- Outer body of a cutting torch: joins head to tip seat, shields three gas tubes and is gripped by the torch holder.
- Datum: the head's shoulder. The tip seat's end lies 102 mm below it and its body continues downward.
- Head spigot 25.3 mm in diameter, 6 mm long; tip seat 25.3 mm in diameter. Both are silver brazed in.
- The tubes inside reach 11.2 mm from the axis.
- Holder bore: 31.85 mm, slit and clamped.
- A lifting rack, 110 mm long, lies along the back. Its two M3 screws are 100 mm apart. They carry the torch's 1.1 kg and the pull of its hoses.
- No gas touches this part. Warm from the flame; slag spatter.
- 4,000 a year.

Since no gas runs in it, the barrel can be a length of drawn brass tube, 31.75 mm outside with a 3.175 mm wall. The drawn surface already fits the holder's 31.85 mm bore, so nothing needs turning.

I saw it to 113 mm. It then reaches 11 mm over the tip seat and leaves room for the 110 mm rack. The 25.4 mm bore gives the brazed joints at both ends a gap of 0.05 mm all round and clears the tubes by 1.5 mm.

The rack's screws go into two M3 threads through the wall. Its 3.175 mm hold about six turns of thread, ample for 11 N of torch and some hose pull, and no nuts are needed inside a closed tube. Both threads lie 6.5 mm from the tube's ends: the lower one opens onto the tip seat, the upper one onto the edge of the head's spigot. They are filled with stop-off paste before brazing, or silver would run into them. One more hole, 2.5 mm, goes through the front wall. All three are made in a jig.

The model, in build123d:

```python
"""Torch barrel. The origin is in its middle, 56.5 mm below the head's shoulder; y points to the rack."""

import math
from collections import namedtuple
from build123d import *

Y = Vector(0, 1, 0)
SIDES = (-1, 1)
COARSE = {2.5: 0.45, 3: 0.5, 4: 0.7, 5: 0.8, 6: 1, 8: 1.25, 10: 1.5}
Drilled = namedtuple("Drilled", "at way d depth size length pitch sink")  # size and length: of the thread or reamed part


def plain(at, way, d, depth, sink=0):
    return Drilled(Vector(at), Vector(way).normalized(), d, depth, 0, 0, 0, sink)


def tapped(at, way, d, length, pitch=None):
    pitch = pitch or COARSE[d]
    return Drilled(Vector(at), way, round(d - pitch, 2), length + 2 * pitch, d, length, pitch, 0)


def lean(height, angle=1):
    return height * math.tan(math.radians(angle))


TORCH_D = 31.75
TORCH_WALL = 3.175
TORCH_BARREL = (72, 185)
RACK_SCREW = 50
BARREL_HOLES = [*[tapped((0, TORCH_D / 2, s * RACK_SCREW), -Y, 3, 4.5) for s in SIDES], plain((0, -TORCH_D / 2, 43), Y, 2.5, 4.5)]


def on(at, way, x=None):
    """The place at a point, with z along way."""
    return Location(Plane(Vector(at), x_dir=x, z_dir=way))


def outline(plane, *points):
    with BuildSketch(plane) as face:
        turn = sum(a[0] * b[1] - a[1] * b[0] for a, b in zip(points, points[1:] + points[:1]))
        Polygon(*(points if turn > 0 else points[::-1]), align=None)
    return face.sketch


def drill(holes):
    """Cuts drilled, reamed and tapped holes, each with the drill's point."""
    tools = []
    for h in holes:
        r, top = h.d / 2, (h.size or h.d) / 2
        mouth = [(h.sink / 2, 0), (top, h.sink / 2 - top)] if h.sink else [(top, 0)]
        wider = [(top, h.length), (r, h.length)][: 1 + (h.length < h.depth)] if h.size else []
        side = outline(Plane.XZ, (0, -0.5), (mouth[0][0], -0.5), *mouth, *wider, (r, h.depth), (0, h.depth + lean(r, 31)))
        tools.append(Solid.revolve(side.face(), 360, Axis.Z).moved(on(h.at, h.way)))
    if tools:
        add(tools, mode=Mode.SUBTRACT)


with BuildPart() as barrel:
    Cylinder(TORCH_D / 2, TORCH_BARREL[1] - TORCH_BARREL[0])
    Hole(TORCH_D / 2 - TORCH_WALL)
    drill(BARREL_HOLES)

result = barrel.part
```
